Rear frame of an electric gripper; 40 a year. The drive screw's axis is X, toward the tips; Z is up; sizes in mm.
- Wrist hinge: along Y at x 14.5. On each side, outside y ±17.7, a friction cone with a 7.92 square key, its corners rounded to radius 2.1, reaching in to y ±15.2, is drawn in by an M6 × 1 screw. Together they hold 5.8 N m.
- Frame plates on z ±10.2: M3 screws at (34.8, ±14.8), 3 mm dowels at (38.7, ±12). The lower plate, 2.5 thick, has a slot 13.8 wide along its middle, open to the rear and ending at x 83.6, for the motor and its mount.
- Screw: 14 mm thrust bearing against x 41.5, up to 1,550 N toward −X; 6 mm bush behind it; 14 mm backlock, x 29.6 to 39.
- Gear on the screw: 28.8 across, x 25.4 to 29.4.
- Motor: 20 across, axis at z −20.4, face at x 37.7, pilot 7 × 1.5, M2 threads at y ±7.5, shaft 4. It must come out downward with the plates fitted.
- Sliding 3 mm bolt at y 7, z 7.7; 3 mm guide rods at y ±9.4, ending at x 38.5.

Hinge, screw and motor must stay in line, so I mill one block of 7075-T6. The bores for bush, bolt and motor come from one set-up.

A bulkhead 9.8 mm thick, from x 31.7 to 41.5, carries the plates and the drive. Two arms run back to the hinge. They are 10.4 mm thick at the cones, for the 8 mm key seats and threads, and 3 mm beside the gear, which clears them by 0.3 mm. At 5.8 N m those 3 × 14 mm walls bend at only about 30 MPa.

Below, a narrow neck leads to a 6 mm flange for the motor. A gate 4.6 mm wide opens the flange downward: drawn off its pilot, the motor drops out with its shaft.

The backlock's pocket leaves a 2 mm floor behind the thrust bearing. That is the thinnest place under the 1,550 N, and I would proof-load it.

The model, in CadQuery:

```python
"""Gripper spine."""

import cadquery as cq

FLEX_X = 14.5
FLEX_R = 7
SPINE_Y = 17.7
CONE_KEY = 8
CONE_KEY_DEPTH = 3
LOWER_PLATE = (-12.7, -10.2)
UPPER_PLATE = (10.2, 12.7)
BULKHEAD = (31.7, 41.5)
BULKHEAD_SCREWS, BULKHEAD_DOWELS = ([(x, y), (x, -y)] for x, y in ((34.8, 14.8), (38.7, 12)))
SCREW_BUSH = (6, 4)
GUIDE_RODS = [(-9.4, 0), (9.4, 0)]
BACKLOCK_D = 14
BACKLOCK_X = (29.6, 39)
BOLT_D = 3
BOLT_AT = (7, 7.7)
SPUR_MODULE = 0.8
PINION_TEETH = 17
SPUR_TEETH = 34
BACKLOCK_FLOOR = BACKLOCK_X[1] + 0.5
GRIP_MOTOR_X = 37.7
GRIP_MOTOR_Z = -SPUR_MODULE * (PINION_TEETH + SPUR_TEETH) / 2
GRIP_MOTOR_SCREWS = [(7.5, 0), (-7.5, 0)]


def both_sides(*points):
    """An outline's half on +v, followed by its mirror image."""
    return [*points, *((u, -v) for u, v in reversed(points))]


def dowel_hole(d):
    """The undersize reamer for a pressed dowel."""
    return round(d - (0.02 if d > 3 else 0.01), 2)


thickness = BULKHEAD[1] - BULKHEAD[0]
front = cq.Workplane("ZY", origin=(BULKHEAD[0], 0, 0))  # local (z, y), drilled towards +x
back = cq.Workplane("YZ", origin=(BULKHEAD[1], 0, 0))

arms = (
    cq.Workplane("XZ")
    .moveTo(BULKHEAD[0], -FLEX_R)
    .lineTo(BULKHEAD[0], FLEX_R)
    .lineTo(FLEX_X, FLEX_R)
    .threePointArc((FLEX_X - FLEX_R, 0), (FLEX_X, -FLEX_R))
    .close()
    .extrude(SPINE_Y, both=True)
)
opening = (
    cq.Workplane("XY")
    .polyline(both_sides((BULKHEAD[0], 14.7), (19.2, 14.7), (19.2, 7.3), (0, 7.3)))
    .close()
    .extrude(10, both=True)
    .edges("|Z and (>Y or <Y)")
    .fillet(2.1)
)
bulkhead = (
    cq.Workplane("ZY", origin=(BULKHEAD[1], 0, 0))
    .polyline(both_sides((UPPER_PLATE[0], SPINE_Y), (LOWER_PLATE[1], SPINE_Y), (LOWER_PLATE[1], 4.7),
                         (GRIP_MOTOR_Z + 5.2, 4.7), (GRIP_MOTOR_Z + 2.5, 10.4), (GRIP_MOTOR_Z - 5.6, 10.4)))
    .close()
    .extrude(thickness)
    .edges("|X")
    .filter(lambda e: abs(abs(e.Center().y) - 4.7) < 0.01)
    .fillet(2.1)
    .edges("|X")
    .filter(lambda e: abs(e.Center().z - (GRIP_MOTOR_Z + 2.5)) < 0.01)
    .fillet(1)
    .edges("|X and <Z")
    .fillet(4)
)
motor_seat = (
    cq.Workplane("XY")
    .box(50 - GRIP_MOTOR_X, 24, LOWER_PLATE[1] + 40, centered=(False, True, False))
    .translate((GRIP_MOTOR_X, 0, -40))
)
# drawn off its pilot, the motor drops out through this gate
gate = (
    cq.Workplane("XY")
    .box(thickness, 4.6, GRIP_MOTOR_Z + 40, centered=(False, True, False))
    .translate((BULKHEAD[0], 0, -40))
)

spine = (
    arms.cut(opening)
    .union(bulkhead)
    .cut(motor_seat)
    .copyWorkplane(front)
    .pushPoints([(0, 0)])
    .hole(BACKLOCK_D + 0.03, BACKLOCK_FLOOR - BULKHEAD[0])
    .copyWorkplane(front)
    .pushPoints([(0, 0)])
    .hole(SCREW_BUSH[0])
    .copyWorkplane(front)
    .pushPoints([(BOLT_AT[1], BOLT_AT[0])])
    .hole(BOLT_D + 0.1)
    .copyWorkplane(back)
    .pushPoints(GUIDE_RODS)
    .hole(3.03, BULKHEAD[1] - (BACKLOCK_X[1] - 1))
    .copyWorkplane(front)
    .pushPoints([(GRIP_MOTOR_Z, 0)])
    .hole(7)
    .cut(gate)
    # seats for ISO 10642 heads, flush with the bulkhead's front
    .copyWorkplane(front)
    .pushPoints([(GRIP_MOTOR_Z, y) for y, _ in GRIP_MOTOR_SCREWS])
    .cskHole(2.2, 2 * 1.12 * 2, 90)
)

for side in (1, -1):
    screws = (
        cq.Workplane("XY", origin=(0, 0, side * (UPPER_PLATE[0] - 8)))
        .pushPoints(BULKHEAD_SCREWS)
        .circle(3 / 2)
        .extrude(side * 8)
    )
    dowels = (
        cq.Workplane("XY", origin=(0, 0, side * (UPPER_PLATE[1] - 6.6)))
        .pushPoints(BULKHEAD_DOWELS)
        .circle(dowel_hole(3) / 2)
        .extrude(side * (UPPER_PLATE[0] - UPPER_PLATE[1] + 6.6))
    )
    key = (
        cq.Workplane("XY")
        .box(CONE_KEY, CONE_KEY_DEPTH, CONE_KEY)
        .edges("|Y")
        .fillet(2.1)
        .translate((FLEX_X, side * (SPINE_Y - CONE_KEY_DEPTH / 2), 0))
    )
    spine = spine.cut(screws).cut(dowels).cut(key)

spine = spine.cut(cq.Workplane("XZ").center(FLEX_X, 0).circle(6 / 2).extrude(60, both=True))

result = spine
```
